To screw on a cap, a kiosk turns the glass bottle from below while a robot hand holds the cap still. This part grips the bottle: 30 mm square with 7 mm corners, 85 mm high. It must pass on 1.4 N m and still let the bottle slide along the axis as the cap winds down 4 mm. The robot places the bottle from above, up to 2 mm off, and needs its upper 50 mm free. Below is a steel hub with a flat top 32 mm across, an M4 thread 10 mm deep in its centre, and a 3 mm pin 10 mm off the axis, standing 3.5 mm proud. Cream drips are washed off. Twelve are made each year.

A square socket carries the torque by shape alone, with no clamp to stop the bottle from sliding. It is 31 mm square and 24 mm deep, and leaves 61 mm of the bottle free. A 2 mm lead-in at 45° catches a bottle set down off centre, so 22 mm of each flank do the work. The flats end 8 mm from their middle, so each takes 1.4/(4 × 0.008) = 44 N, which acetal bears without marking the glass.

The outside is turned from rod and the socket is then milled. The body is 42 mm across, which leaves 2 mm of wall at the socket's corners. A rim 57 mm across and 6 mm high closes the mouth and keeps it from spreading.

The M4 screw's head sinks below the socket's floor. The pin enters a 3.05 mm hole and takes the torque.

The model, in FreeCAD:

```python
"""Spindle cup. Its square socket turns the bottle by 22 mm of its flanks, with 44 N on each at 1.4 N m, and lets it slide along the axis while a gripper holds the cap."""

import math
import FreeCAD as App
import Part
from FreeCAD import Vector

CLEAR = {2: 2.2, 2.5: 2.7, 3: 3.4, 4: 4.5, 5: 5.5, 6: 6.6, 8: 9}
SLIP = 0.05
LEAD_IN = 0.3
Z = Vector(0, 0, 1)
BOTTLE = 30
BOTTLE_PLAY = 0.5
BOTTLE_CORNER = 7
CUP_DEEP = 24
CUP_LEAD = 2
CUP_SCREW_SEAT = 6
SPINDLE_BAND = (32, 1047)
SPINDLE_CUP = (42, 57, 1076, 1082)


def rounded_square(half, radius, z):
    """A square wire about the axis at height z, with rounded corners."""
    flat = half - radius
    middle = flat + radius * math.sqrt(0.5)
    edges = []
    for i in range(4):
        turn = App.Rotation(Z, 90 * i)
        a, b, c, d = [turn.multVec(Vector(x, y, z)) for x, y in
                      [(half, -flat), (half, flat), (middle, middle), (flat, half)]]
        edges += [Part.LineSegment(a, b).toShape(), Part.Arc(b, c, d).toShape()]
    return Part.Wire(edges)


def chamfered(points, size=LEAD_IN):
    """A turned profile (r, z) with a lead-in on each square outside corner."""
    corners = [Vector(*p) for p in points]
    turning = sum(a.cross(b).z for a, b in zip(corners, corners[1:] + corners[:1]))
    out = []
    for before, here, after in zip(corners[-1:] + corners, corners, corners[1:] + corners[:1]):
        a, b = here - before, after - here
        shortest = min(a.Length, b.Length)
        a.normalize()
        b.normalize()
        square = a.cross(b).z * math.copysign(1, turning) > 0.9
        if square and here.x > 0 and shortest > 2.5 * size:
            out += [here - a * size, here + b * size]
        else:
            out.append(here)
    return [(round(p.x, 4), round(p.y, 4)) for p in out]


def spin(profile):
    """Revolves a profile (r, z) about z."""
    points = [Vector(r, 0, z) for r, z in profile]
    face = Part.Face(Part.makePolygon(points + points[:1]))
    return face.revolve(Vector(0, 0, 0), Z, 360)


def bottle_seat(top, deep, lead):
    """A square pocket with a 45 degree lead-in."""
    half = BOTTLE / 2 + BOTTLE_PLAY
    pocket = Part.Face(rounded_square(half, BOTTLE_CORNER, top - deep)).extrude(Z * (deep - lead))
    lead_in = Part.makeLoft([rounded_square(half, BOTTLE_CORNER, top - lead),
                             rounded_square(half + lead, BOTTLE_CORNER + lead, top)], True, True)
    return pocket.fuse(lead_in)


HUB_PIN = (10, 0)


def spindle_cup_profile():
    body, rim, under, top = SPINDLE_CUP
    under, top = under - SPINDLE_BAND[1], top - SPINDLE_BAND[1]
    return chamfered([(CLEAR[4] / 2, 0), (body / 2, 0), (body / 2, under), (rim / 2, under), (rim / 2, top), (CLEAR[4] / 2, top)], 0.8)


top = SPINDLE_CUP[3] - SPINDLE_BAND[1]
cup = spin(spindle_cup_profile())
cup = cup.cut(bottle_seat(top, CUP_DEEP, CUP_LEAD))
cup = cup.cut(Part.makeCylinder(8 / 2, top, Vector(0, 0, CUP_SCREW_SEAT)))
cup = cup.cut(Part.makeCylinder((3 + SLIP) / 2, 5, Vector(*HUB_PIN, 0)))

result = cup.removeSplitter()
Part.show(result)
```
